The front cover of a delivery robot's tower takes knocks from trolleys and a wet cloth every day. It also has to let a camera and two loudspeakers work.

Datum: floor under the robot's middle; x right, y rear, z up, in mm.

- Outside: y = -242, corners of R82 about (±123, -160)
- Neighbouring covers meet it at z = 262, z = 913 and on both sides at y = -163. The top cover leaves it a way up to z = 928 within about x = ±116.
- Steel frame at y = -221: tapping screws of 2.9 come forward through it at x = ±142, z = 320, 590 and 860
- Camera: three lenses at x = -28, 2 and 27, about y = -225, z = 918, looking forward and 53 degrees down
- Loudspeakers: flanges 52 square at y = -209, centred on (±75, 752), screws 42 x 42
- No screws visible from outside
- 2,000 a year

A camera that looks 53 degrees down would stare into a flat front. The shell is therefore hollowed 28 mm deep under a sloping brow that faces along the lenses' view. The hollow is 226 wide and runs out gradually to z = 270, so there is no ledge to collect dirt.

It is moulded in ABS, 3 mm thick, and pulled to the front. The wings end just ahead of the corners' centres, where the wall still leans about 2 degrees to the pull. The lens holes lean 53 degrees to the pull, so they are drilled in a jig afterwards.

Six bosses reach back to the frame and take its screws from behind. They stand outside the hollow, where the depth allows long ones. Each loudspeaker has four bosses and a ring round its cone, and 61 holes of 2.2 mm in front of it, moulded along the pull.

The part in CadQuery (millimetres):

```python
"""Front shell."""

import math
import cadquery as cq

WALL = 3
SEAM = 0.5  # gap between two covers
EDGE_DRAFT = 0.6
CORNER_X, CORNER_Y = 123, 160  # centres of the four corners in plan
TOWER_R = 82
TOWER_Y = CORNER_Y + TOWER_R
TOWER_Z = 262
TOP_Z = 913
RIM_Z = 975
FRONT_SEAM_Y = -163
RECESS_X, RECESS_TOP_Z, RECESS_DEPTH, RECESS_SIDE, BROW_Z, RECESS_END_Z, RECESS_R = 113, 925, 28, 9, 904, 270, 12
BROW_ANGLE = math.degrees(math.atan2(RECESS_TOP_Z - BROW_Z, RECESS_DEPTH))
LENS_XS, LENS_D = (-28, 2, 27), 12
SPEAKER_X, SPEAKER_Z, GRILLE_RINGS, GRILLE_PITCH, GRILLE_HOLE = 75, 752, 4, 5.3, 2.2
BOSS_D = 6.4
PILOT = 2.4
FRAME_FRONT_Y = -221
SHELL_SCREW_X, SHELL_SCREW_ZS = 142, (320, 590, 860)
SPEAKER_Y, SPEAKER_HOLES = -209, 42
SIDES = (1, -1)  # right, left


def rise(degrees):
    return math.tan(math.radians(degrees))


def grid(size, centre=(0, 0)):
    """The four corners of a hole pattern."""
    return [(centre[0] + i * size[0] / 2, centre[1] + j * size[1] / 2) for i in (-1, 1) for j in (-1, 1)]


def peg(x, y, z, diameter, length, taper=0):
    """A round boss or hole that runs forward from y; a taper widens it as it goes."""
    start, forward = cq.Vector(x, y, z), cq.Vector(0, -1, 0)
    if taper:
        solid = cq.Solid.makeCone(diameter / 2, diameter / 2 + length * rise(taper), length, start, forward)
    else:
        solid = cq.Solid.makeCylinder(diameter / 2, length, start, forward)
    return cq.Workplane(obj=solid)


def tower_body(radius, bottom, top):
    """The robot's plan, with corners of that radius about the four centres, raised from bottom to top."""
    return (
        cq.Workplane("XY", origin=(0, 0, bottom))
        .rect(2 * (CORNER_X + radius), 2 * (CORNER_Y + radius))
        .extrude(top - bottom)
        .edges("|Z")
        .fillet(radius)
    )


def recess(inset):
    """The long hollow in the front: deepest under the camera brow, running out at the foot."""
    slope_x, slope_z, out = RECESS_SIDE / RECESS_DEPTH, (RECESS_TOP_Z - BROW_Z) / RECESS_DEPTH, 8
    half, top = RECESS_X + inset * math.hypot(1, slope_x), RECESS_TOP_Z + inset * math.hypot(1, slope_z)
    run_out = (BROW_Z - RECESS_END_Z) / RECESS_DEPTH
    depth = (top - RECESS_END_Z + inset * run_out) / (run_out + slope_z)
    side = [
        (-TOWER_Y - out, top + out * slope_z),
        (depth - TOWER_Y, top - depth * slope_z),
        (-TOWER_Y - out, RECESS_END_Z - (out + inset) * run_out),
    ]
    front, back = half + 20 * slope_x, half - 40 * slope_x
    flanks = (
        cq.Workplane("XY", origin=(0, 0, -100))
        .polyline([(-front, -TOWER_Y - 20), (front, -TOWER_Y - 20), (back, 40 - TOWER_Y), (-back, 40 - TOWER_Y)])
        .close()
        .extrude(1200)
    )
    hollow = cq.Workplane("YZ", origin=(-300, 0, 0)).polyline(side).close().extrude(600).intersect(flanks)
    hollow = (
        hollow.edges()
        .filter(lambda e: e.Center().z > BROW_Z and abs(e.Center().x) > 1 and e.Center().y > 1 - TOWER_Y - out)
        .fillet(RECESS_R + inset)
    )
    floor = hollow.faces("%PLANE").filter(lambda f: f.normalAt().y > 0.99)
    return floor.edges("not <Y").fillet(3 + inset)


def front_body(inset):
    return tower_body(TOWER_R - inset, TOWER_Z - 40, RIM_Z).cut(recess(inset))


def lens_holes():
    """Holes square to the middle of the sloping brow, which looks down at the floor ahead."""
    a = math.radians(BROW_ANGLE)
    brow = cq.Plane(
        origin=(0, RECESS_DEPTH / 2 - TOWER_Y, (RECESS_TOP_Z + BROW_Z) / 2),
        xDir=(1, 0, 0),
        normal=(0, -math.sin(a), -math.cos(a)),
    )
    return (
        cq.Workplane(brow)
        .workplane(offset=-WALL - 1)
        .pushPoints([(x, 0) for x in LENS_XS])
        .circle(LENS_D / 2)
        .extrude(WALL + 2)
    )


# the shell's limits seen from the front, with the tongue that rises into the top cover
front_plane = cq.Plane(origin=(0, -TOWER_Y - 1, 0), xDir=(-1, 0, 0), normal=(0, 1, 0))
length = TOWER_Y + 1 + FRONT_SEAM_Y - SEAM / 2
low, high = TOWER_Z + SEAM - 0.4, TOP_Z - SEAM + 0.4
x, z = RECESS_X + 2, RECESS_TOP_Z + 2.5
foot = 2 * high - z  # the tongue's sides run on down into the main outline
tongue = (
    cq.Sketch()
    .polygon([(-x - 2, foot), (x + 2, foot), (x, z), (-x, z), (-x - 2, foot)])
    .vertices(">Y")
    .fillet(RECESS_R + 2)
)
limits = (
    cq.Workplane(front_plane)
    .center(0, (low + high) / 2)
    .rect(460, high - low)
    .extrude(length, taper=EDGE_DRAFT)
    .union(cq.Workplane(front_plane).placeSketch(tongue).extrude(length, taper=EDGE_DRAFT))
)

shell = front_body(0).cut(front_body(WALL)).intersect(limits)

# screw bosses and speaker seats
inner = front_body(WALL / 2)
screws = [(side * SHELL_SCREW_X, z) for side in SIDES for z in SHELL_SCREW_ZS]
speaker_screws = [p for side in SIDES for p in grid((SPEAKER_HOLES, SPEAKER_HOLES), (side * SPEAKER_X, SPEAKER_Z))]
inside = [peg(x, FRAME_FRONT_Y, z, BOSS_D, 22, EDGE_DRAFT) for x, z in screws]
for side in SIDES:
    seat = (side * SPEAKER_X, SPEAKER_Y, SPEAKER_Z)
    inside.append(peg(*seat, 52, 12, EDGE_DRAFT).cut(peg(*seat, 48.4, 12, -EDGE_DRAFT)))
inside += [peg(x, SPEAKER_Y, z, BOSS_D + 2, 12, EDGE_DRAFT) for x, z in speaker_screws]
for feature in inside:
    shell = shell.union(feature.intersect(inner))

pilots = [peg(x, FRAME_FRONT_Y, z, PILOT + 0.1, 16, -EDGE_DRAFT) for x, z in screws]
pilots += [peg(x, SPEAKER_Y, z, PILOT, 9.3) for x, z in speaker_screws]
for pilot in pilots:
    shell = shell.cut(pilot)

grille = []
for side in SIDES:
    for ring in range(GRILLE_RINGS + 1):
        count = max(6 * ring, 1)
        for k in range(count):
            angle = 2 * math.pi * k / count
            radius = GRILLE_PITCH * ring
            grille.append((side * SPEAKER_X + radius * math.cos(angle), radius * math.sin(angle)))
shell = shell.cut(
    cq.Workplane("XZ", origin=(0, SPEAKER_Y - 2, SPEAKER_Z))
    .pushPoints(grille)
    .circle(GRILLE_HOLE / 2)
    .extrude(12)
)

result = shell.cut(lens_holes())
```
